A short belt drive at the end of a linear slide needs a guard. It comes off for belt changes and will get knocked. The datum is the plate's rear face and the upper pulley's axis.

The lower pulley's axis is 80 mm below the upper. The upper pulley's flanges are 42 mm across, the belt is 40.5 mm wide over both strands, and everything ends 29 mm behind the plate. M4 threads stand at ±28 mm, level with each axis. The upper pair starts at the plate's face. The lower pair lies in a step raised by 6 mm, which is 63.4 mm wide, reaches from 11 to 111.7 mm below the upper axis and has its lower corners rounded to 6.5 mm; the guard should locate on it.

A load plate passes 41 mm above the upper axis. Below there is room to 137 mm, and behind to 50 mm. We need 1,200 a year, and no tool that such a number can't repay.

A deep box like this could be die-cast, but at 1,200 a year a die for one small part would hardly repay itself. It is milled from 6061-T6 flat bar of 80 x 50 mm, as 72 mm is no stock width, and hollowed from the open side, with inner corners of 6.5 mm so that a stout cutter reaches down.

It is 152 mm high and 40 mm deep with 4 mm walls. The pulleys stay 7 mm off the back, and the top ends 5 mm under the load plate.

Four bosses carry the screws. They reach in to 23 mm from the centre line, 2 mm clear of the upper flanges. The lower bosses stop 6.2 mm short of the open edge, so the box slips over the step with 0.3 mm each side.

The counterbores are 12 mm deep above and 6 mm below. That makes up for the step, so one screw length fits all four.

The part in CadQuery (millimetres):

```python
"""Belt cover.

z counts from the plate's rear face, away from the plate; y is the height, with the upper pulley's axis at y = 37.
"""

import cadquery as cq

CLEAR = {3: 3.4, 4: 4.5, 5: 5.5, 6: 6.6}
SINK = {3: 6.0, 4: 7.5, 5: 9.0, 6: 11.0}
LEAD_IN = 0.5
SCREW_H = 37
CENTRES = 80  # upper pulley's axis to the lower one's
MOTOR_H = SCREW_H - CENTRES
TOP_H = 73
BOX_W, BOX_H, BOX_L, BOX_WALL, BOX_R = 72, 152, 40, 4, 6.5
BOX_LOW = TOP_H - BOX_H
BOX_SCREW_Y, BOX_BOSS_IN, BOX_BOSS_W, BOX_SINK_HIGH, BOX_SINK_LOW = 28, 23, 11, 12, 6
LAP_T = 6
LAP_SEAM = 0.2


def both(*spots):
    """Each spot, and its mirror image across the first coordinate."""
    return [(side * a, b) for a, b in spots for side in (-1, 1)]


def box_pocket(deep, *bosses):
    """The belt cover's hollow, with a pair of screw bosses at each of these heights."""
    side = BOX_W / 2 - BOX_WALL
    boss = (
        cq.Workplane("XY")
        .pushPoints(both(*[((side + BOX_BOSS_IN) / 2, h) for h in bosses]))
        .rect(side - BOX_BOSS_IN, BOX_BOSS_W)
        .extrude(deep)
    )
    return (
        cq.Workplane("XY", origin=(0, BOX_LOW + BOX_H / 2, 0))
        .rect(2 * side, BOX_H - 2 * BOX_WALL)
        .extrude(deep)
        .cut(boss)
        .edges("|Z exc (<X or >X)")
        .fillet(2)
        .edges("|Z and (<X or >X)")
        .fillet(BOX_R)
    )


BOX_HIGH_SPOTS, BOX_LOW_SPOTS = both((BOX_SCREW_Y, SCREW_H)), both((BOX_SCREW_Y, MOTOR_H))


def sunk(body, spots, m, sink):
    """A counterbored hole for a cap screw at each location."""
    return (
        body.faces(">Z")
        .workplane(origin=(0, 0, 0))
        .pushPoints(spots)
        .cboreHole(CLEAR[m], SINK[m], sink)
    )


cover = (
    cq.Workplane("XY", origin=(0, BOX_LOW + BOX_H / 2, 0))
    .rect(BOX_W, BOX_H)
    .extrude(BOX_L)
    .cut(box_pocket(BOX_L - BOX_WALL, MOTOR_H, SCREW_H))
    # the lower bosses make room for the plate's step
    .cut(box_pocket(LAP_T + LAP_SEAM, SCREW_H))
)
mouth = cover.faces("<Z").val().innerWires()[0]
cover = cover.newObject(mouth.Edges()).chamfer(LEAD_IN)
for spots, sink in ((BOX_HIGH_SPOTS, BOX_SINK_HIGH), (BOX_LOW_SPOTS, BOX_SINK_LOW)):
    cover = sunk(cover, spots, 4, sink)

result = cover
```
